The formed front cover of a robot's mast must come off for service without a visible screw. Three blocks inside it take screws from behind; this is the topmost. Datum: front face of the steel spine's web; y ahead.

- M4 screws come through the web at x ±15, at one height, and reach 6 mm beyond its face
- The middle of the cover's inner face is about 24 mm ahead of the web here. It is curved across with a radius of about 310 mm, and leans back by about 1.5 mm over 24 mm of height.
- A cable in clips runs up the web; keep within x ±29
- Holds a third of a cover of about 1 kg, plus knocks; the screws are undone at each service
- 300 a year

One face must fit a curved, leaning cover and the other a flat web. Printing in PA12 powder gives both at once, without a tool, and the nylon bonds to the cover with a gap-filling adhesive. I leave 0.1 mm for the glue.

The block is 44 mm wide, which keeps it off the cable, and 24 mm high. That gives a bond of about 44 × 24 mm, or 1,000 mm², ample for a third of a kilogram and knocks.

Screws cut straight into nylon would wear out with repeated service, so the back has two 5 mm holes, 8 deep, for M4 threaded inserts 6 mm long. The screws fill their whole length. The back is 10 mm thick, so 2 mm stays behind each hole.

Between back and front the block is hollow from top to bottom, with 3 mm sides. That saves powder and lets loose powder fall out.

The part in CadQuery (millimetres):

```python
"""High mast block, drawn in its place on the robot: ahead is -y, the web's front face lies at y = -201, and the screws at z = 1122.5 over the floor."""

import math
import cadquery as cq

WALL = 3  # of every formed cover
BOND = 0.1  # glue line
MAST_SPLIT = -202
MAST_BACK = -195
MAST_CROWN_HALF = 175
MAST_CROWN = [  # height, y in the middle, radius of the front
    (184, -280, 283), (264, -274, 258), (344, -269, 239), (424, -270, 254), (504, -271, 263), (584, -267, 263), (664, -262, 263), (744, -257, 263),
    (824, -252, 263), (904, -246, 272), (984, -238, 300), (1064, -232, 310), (1144, -227, 310), (1224, -223, 310), (1304, -218, 310), (1384, -213, 310)]
RAIL_SLOT_X = 15
RAIL_SLOT_Z = 370
RAIL_PITCH = 17.5
STEEL = 3
BLOCK_T = 10
SPINE_Y = MAST_BACK - WALL
SPINE_IN = SPINE_Y - STEEL
MAST_BLOCK_Z, MAST_BLOCK = [RAIL_SLOT_Z + k * RAIL_PITCH for k in (12, 23, 43)], (44, 24)  # heights of the three blocks, whose screws are reached through slots in a rail behind the mast; width and height of each


def across(y, z):
    """A workplane at y with x across and z up; it faces the front."""
    return cq.Workplane("XZ", origin=(0, y, z))


def mast_crown(wall=0):
    """All that lies behind the mast's rounded front."""
    sections = []
    for z, middle, radius in MAST_CROWN:
        y = middle + radius - math.sqrt((radius - wall) ** 2 - MAST_CROWN_HALF ** 2)
        corners = [cq.Vector(*p) for p in (
            (MAST_CROWN_HALF, y, z), (MAST_CROWN_HALF, MAST_SPLIT + 60, z), (-MAST_CROWN_HALF, MAST_SPLIT + 60, z), (-MAST_CROWN_HALF, y, z))]
        front = cq.Edge.makeThreePointArc(corners[-1], cq.Vector(0, middle + wall, z), corners[0])
        sides = [cq.Edge.makeLine(a, b) for a, b in zip(corners, corners[1:])]
        sections.append(cq.Wire.assembleEdges([front, *sides]))
    return cq.Workplane(obj=cq.Solid.makeLoft(sections))


INSERT_L = {4: 6, 5: 8}


def insert_holes(plane, spots, size):
    """Round holes from a workplane along its normal, to be cut."""
    return plane.pushPoints(spots).circle((size + 1) / 2).extrude(INSERT_L[size] + 2)


z = MAST_BLOCK_Z[2]

width, height = MAST_BLOCK
block = across(SPINE_IN, z).rect(width, height).extrude(SPINE_IN + 280)
block = block.intersect(mast_crown(WALL + BOND))

pocket_front = block.val().BoundingBox().ymin + 6
pocket_back = SPINE_IN - BLOCK_T
block = block.cut(across(pocket_back, z).rect(width - 6, height).extrude(pocket_back - pocket_front))
block = block.cut(insert_holes(across(SPINE_IN, z), [(s * RAIL_SLOT_X, 0) for s in (1, -1)], 4))

result = block
```
